- Cover that shuts a small solar module into its holder on a toy. It is handled by children and travels loose in a carton, where scratched modules cause returns.
- Datum: centre of the module's board, on its upper surface; z toward the sun.
- Module: board 38 × 32 mm. On it stands a resin block, 36.2 × 29.6 mm and 0.6 mm high, which must stay fully in the light.
- Holder base: oval rim 55.5 × 45.5 mm with round ends, at z −0.8. Four hexagon sockets at x ±22, y ±6 open at z 0 and are 2.8 mm deep, 1.7 mm across flats, with three lands on a 1.51 mm circle.
- Closed by hand with no more than 80 N, without tools or glue; it can be reopened.
- Sun, up to 60 °C. 200,000 a year.

The cover needs a clean visible face and pins that stand repeated pressing, so it is moulded in ABS with 1 mm walls.

Its face lies directly on the board, and the window is 36.6 × 30 mm. That clears the resin by 0.2 mm all round and still overlaps the board by 0.7 mm at its ends and 1 mm along its sides, which traps the module without glue. The face is 1 mm thick and the resin 0.6 mm, so the module sits 0.4 mm below it and a flat carton wall can't rub on it. A 0.3 mm bevel softens the window's edge.

The rim follows the base's oval and comes down 0.8 mm to meet it; the outer edge is rounded to 1 mm.

Four pins, 1.6 mm across and 2.4 mm long, crush the sockets' lands by 0.09 mm. At an estimated 14 N each they close with about 56 N, inside the 80 N limit.

The model, in CadQuery:

```python
"""Holder top, z toward the sun. The brief's datum, the centre of the board's upper surface, lies here at (0, 0, 11.3), which is FACE_Z - WALL."""

import cadquery as cq

DRAFT = 1  # degrees, on walls
WALL = 1
LEAD_IN = 0.3
PIN_D = 1.6
PIN_L = 2.4
HOLDER_L, HOLDER_W, FACE_Z = 55.5, 45.5, 12.3
TOP_H = 1.8
TOP_EDGE = 1
WINDOW_L = 36.6
WINDOW_W = 30
WINDOW_BEVEL = 0.3
HOLDER_PINS = [(x, y) for x in (-22, 22) for y in (-6, 6)]
SEAM_Z = FACE_Z - TOP_H


def press_pin(x, y, root, length):
    """A pin that points down, with a lead-in."""
    return (
        cq.Workplane("XY", origin=(x, y, root))
        .circle(PIN_D / 2)
        .extrude(-length)
        .faces("<Z")
        .edges()
        .chamfer(LEAD_IN)
    )


def oval(inset, z):
    return cq.Workplane("XY", origin=(0, 0, z)).slot2D(
        HOLDER_L - 2 * inset, HOLDER_W - 2 * inset
    )


def make_holder_top():
    top = oval(0, SEAM_Z).extrude(TOP_H, taper=DRAFT)
    top = top.faces(">Z").edges().fillet(TOP_EDGE)
    top = top.cut(oval(WALL, SEAM_Z).extrude(TOP_H - WALL, taper=DRAFT))
    window = (
        cq.Workplane("XY", origin=(0, 0, FACE_Z))
        .rect(WINDOW_L, WINDOW_W)
        .extrude(-WALL, taper=DRAFT)
    )
    top = top.cut(window)
    rim = top.faces(">Z").val().innerWires()[0]
    top = top.newObject(rim.Edges()).chamfer(WINDOW_BEVEL)
    for x, y in HOLDER_PINS:
        top = top.union(press_pin(x, y, FACE_Z - WALL, PIN_L))
    return top


result = make_holder_top()
```
